- Braces the top of a model boat's rudder post against the transom.
- Datum: the post's axis at the hull floor, heights upward.
- The plastic post has a 14 mm neck from 49 to 65 mm up. The brace is fitted from above.
- The transom's inner face is 31.9 mm aft of the axis at a height of 51 mm and leans aft by 4° as it rises.
- A steering arm swings over the post from 66 mm upward.
- The steering rod pushes or pulls almost fore and aft with up to 86 N, at a height of 77.5 mm.
- Post and hull are plastics that take solvent or structural adhesive.
- Damp hull interior.
- One per boat, 300 boats a year.

If the post's foot gave no restraint, the brace would carry 86 x 77.5 / 56 = 119 N, pushing and pulling. So it needs a closed ring round the neck and a broad glue face on the transom.

It is a flat ABS plate, 10 mm thick, that sits from 51 to 61 mm up, clear of the steering arm. Printed lying flat, it carries the load along its layers rather than across them. The aft edge is 60 mm wide and cut at the transom's 4°, so the glue line is even: 119 / (60 x 10) = 0.2 MPa.

From there the plate tapers to a rounded nose ahead of the post. The 14.4 mm hole leaves 0.2 mm all round for adhesive, and at least 4.8 mm of material remains in front of it.

CAD program (build123d, mm):

```python
"""Rudder knee. Slips over the post's neck; its aft face leans with the transom.

The origin is on the post's axis at the plate's underside, 51 mm above the hull floor; X points forward, Z up.
LIP_Z, HULL_TOP and KNEE_Z are heights in the whole boat, whose zero lies 149 mm below the hull floor."""

from math import radians, tan
from build123d import *

WALL = 2  # hull and deck as formed
DRAFT = 4
LIP_Z = 237
TRANSOM_X = 14
FRAME_T = 5
FRAME_BED = 0.5
HULL_TOP = LIP_Z - WALL - FRAME_BED - FRAME_T
RUDDER_X = 50
POST_D = (14, 20, 28)
KNEE_Z, KNEE_T, KNEE_W, KNEE_R = 200, 10, 60, 12  # braces the post to the transom


def slope(angle):
    return tan(radians(angle))


def both_sides(half):
    """Corners (x, y, radius) of the port side, aft to forward, as a whole counter-clockwise outline."""
    return [(x, -y, r) for x, y, r in half] + [(x, y, r) for x, y, r in reversed(half) if y]


def moved_in(corners, inset):
    """The corners (u, v, radius) of a counter-clockwise polygon whose sides are moved in by inset."""
    out = []
    for before, (u, v, r), after in zip([corners[-1], *corners], corners, [*corners[1:], corners[0]]):
        a, b = Vector(before[1] - v, u - before[0]).normalized(), Vector(v - after[1], after[0] - u).normalized()
        shift = (a + b) * inset / (1 + a.dot(b))
        out.append((u + shift.X, v + shift.Y, r and r - inset * (1 if a.cross(b).Z > 0 else -1)))
    return out


def rounded(corners, inset=0):
    """A sketch of the polygon with these corners (u, v, radius), moved in by inset."""
    corners = moved_in(corners, inset)
    with BuildSketch() as s:
        Polygon(*[c[:2] for c in corners], align=None)
        for u, v, r in corners:
            if r:
                fillet(s.vertices().sort_by_distance((u, v, 0))[0], r)
    return s.sketch


aft = TRANSOM_X + WALL + (HULL_TOP - KNEE_Z) * slope(DRAFT) - RUDDER_X
with BuildPart() as p:
    with BuildSketch():
        add(rounded(both_sides([(aft - 1, KNEE_W / 2, 0), (aft + 5, KNEE_W / 2, 3), (KNEE_R, KNEE_R - 3, KNEE_R - 2)])))
        Circle(POST_D[0] / 2 + 0.2, mode=Mode.SUBTRACT)
    extrude(amount=KNEE_T)
    split(bisect_by=Plane((aft, 0, 0), z_dir=(1, 0, slope(DRAFT))))

result = p.part
```
